The lower board of a rolling exercise carriage. Running gear hangs below it, and an upper deck is bolted 6 mm above. Positions are from the foot end and the centre line, in mm.

1. M8 bolts pass through at (68.4, ±225), (112.4, ±225), (543.3, ±100), (762, ±215) and (810, ±152).
2. Four guide wheels on plates below: axles at (156, ±268.5) and (714, ±268.5), adjustable 3 sideways. Their M8 locknuts, 9.2 high, stand above the plates. Each plate is held by M8 screws from below, 44 and 80 inward of the axle.
3. Two spring rests below, with 5 mm screws from above at (18, ±164) and (256, ±164).
4. Rope cleats on top: 5 mm screws at (821, ±224) and (821, ±262). An 8 mm rope drops through at (792, ±206 to ±214).
5. Axles 744 apart; this board's share is 670 N midway.
6. Frame walls 600 apart. 400 a year.

Almost everything on the carriage is bolted here, so a flat panel that can be routed in one setting suits it. I use 18 mm plywood, 866 x 572 mm with 10 mm corners, varnished. The 670 N midway between the axles gives about 4 MPa.

Each hole follows its fastener. The M8 bolts get 9 mm clearance. The guide plates' screws come from below, so 10 mm holes take T-nuts pressed in from above. Over each guide axle is a 22 mm hole: the locknut is 15 mm across its corners and moves 3 mm each way, which makes 21 mm.

The spring rests' screws are countersunk, so they stay out of the 6 mm gap under the deck. The cleats' screws get pilot holes. The rope drops through a 14 mm hole, which leaves 3 mm round it.

The part in OpenSCAD (millimetres):

```openscad
// Base board. Its foot end is at x = 404, so x here is 404 mm more than in the brief; z = 0 is the underside.

$fn = 96;
eps = 0.01;

SIDES = [1, -1];
PLATE = 6.35;
CLEAR = [[4, 4.5], [5, 5.5], [6, 6.6], [8, 9]];  // clearance hole by screw size
PILOT = [[3.5, 2.5], [4, 2.8], [4.8, 3.4], [5, 3.5], [5.5, 3.9], [6, 4.2]];  // pilot hole in hardwood by screw size
T_NUT = [[8, 10, 11, 22, 1.5], [10, 12, 13, 25, 1.7]];  // DIN 1624: size, barrel, its length, flange, its thickness
NUT_BARREL = T_NUT[0][1];
WIDTH = 660;
BOARD = 30;
INSIDE = WIDTH / 2 - BOARD;
GUIDE_Y = INSIDE - PLATE;
WHEEL = 50;
STOP_X = 426;
END_X = 2050;
TRAVEL = 880;
STOP = 48;
BUMPER = 32;
GEAR_X = 130;
GEAR_BAR = 22.225;
HOOK_SPAN = 720;
HOOK_WIRE = 5.4;
HOOK_R = 8;
HOOK_KINK = 30;
HOOK_SHANK = 41;
HOOK_OUT = 7;  // behind the gear bar, for the lock nut
HOOK_SLANT = HOOK_R * (2 * cos(HOOK_KINK) - 1) / sin(HOOK_KINK);
HOOK_REACH = HOOK_SHANK + 2 * HOOK_R * sin(HOOK_KINK) + HOOK_SLANT * cos(HOOK_KINK) + HOOK_R - HOOK_WIRE / 2;
HOOK_X = GEAR_X - GEAR_BAR / 2 - HOOK_OUT;
SPRING_EYE = [6, 5, 6.5, 26, 11];
SPRING_X = HOOK_X + HOOK_REACH + HOOK_SPAN / 2;  // middle of the springs
SPRING_EYE_X = SPRING_X + HOOK_SPAN / 2 + SPRING_EYE[2] - SPRING_EYE[1] / 2;
ANCHOR_X = SPRING_EYE_X + SPRING_EYE[4];  // face of the carriage's spring anchor
DECK_X = [404, 1270];
DECK_W = 572;
PLY = 18;
TRUCK_X = [STOP_X + STOP / 2 + PLATE, END_X - BUMPER / 2 - TRAVEL];
GUIDE_X = [560, 1118];
GUIDE_AXLE_Y = GUIDE_Y - 0.15 - WHEEL / 2;
GUIDE_SLOTS = [44, 80];
ANCHOR_BOLTS = [for (s = SIDES) [36, 100 * s]];
REST_X = [422, 660];
REST_SCREWS = [-164, 164];
PAD_BOLTS = concat(
    [for (x = [16, 60], s = SIDES) [TRUCK_X[0] + x, 225 * s]],
    [for (p = ANCHOR_BOLTS) [ANCHOR_X + p[0], p[1]]]
);
HEAD_BOLTS = [for (s = SIDES) [TRUCK_X[1] + 12, 215 * s]];
CLEAT_X = 1225;
CLEAT_Y = 243;
CLEAT_HOLES = 38;
TAIL_X = 1196;
TAIL_Y = 210;
CLOTH = 1;
BLOCK_X = 1103;
BLOCK_Y = 152;
BLOCK = [80, 94, 198];
BRACKET_X = BLOCK_X + BLOCK[0] / 2 - CLOTH;
POST_AT = 72;
POST_BOLTS = [for (s = SIDES) [BRACKET_X + POST_AT, s * BLOCK_Y]];
GUIDE_SCREWS = [for (x = GUIDE_X, s = SIDES, y = GUIDE_SLOTS) [x, s * (GUIDE_AXLE_Y - y)]];

module holes(points, d) {
    for (p = points)
        translate([p[0], p[1], -eps])
            cylinder(d = d, h = PLY + 2 * eps);
}

// 90 degree countersinks in the top face
module csk_holes(points, d, csk_d) {
    holes(points, d);
    for (p = points)
        translate([p[0], p[1], PLY - csk_d / 2])
            cylinder(r1 = 0, r2 = csk_d / 2 + eps, h = csk_d / 2 + eps);
}

module board() {
    difference() {
        linear_extrude(PLY)
            offset(r = 10)
                offset(delta = -10)
                    translate([DECK_X[0], -DECK_W / 2])
                        square([DECK_X[1] - DECK_X[0], DECK_W]);

        holes(concat(PAD_BOLTS, HEAD_BOLTS, POST_BOLTS), lookup(8, CLEAR));
        holes([for (x = GUIDE_X, s = SIDES) [x, s * GUIDE_AXLE_Y]], 22);
        holes(GUIDE_SCREWS, NUT_BARREL);
        csk_holes([for (x = REST_X, y = REST_SCREWS) [x, y]], lookup(5, CLEAR), 10);
        holes([for (s = SIDES) [TAIL_X, s * TAIL_Y]], 14);
        holes([for (s = SIDES, t = SIDES) [CLEAT_X, s * CLEAT_Y + t * CLEAT_HOLES / 2]], lookup(5, PILOT));
    }
}

board();
```
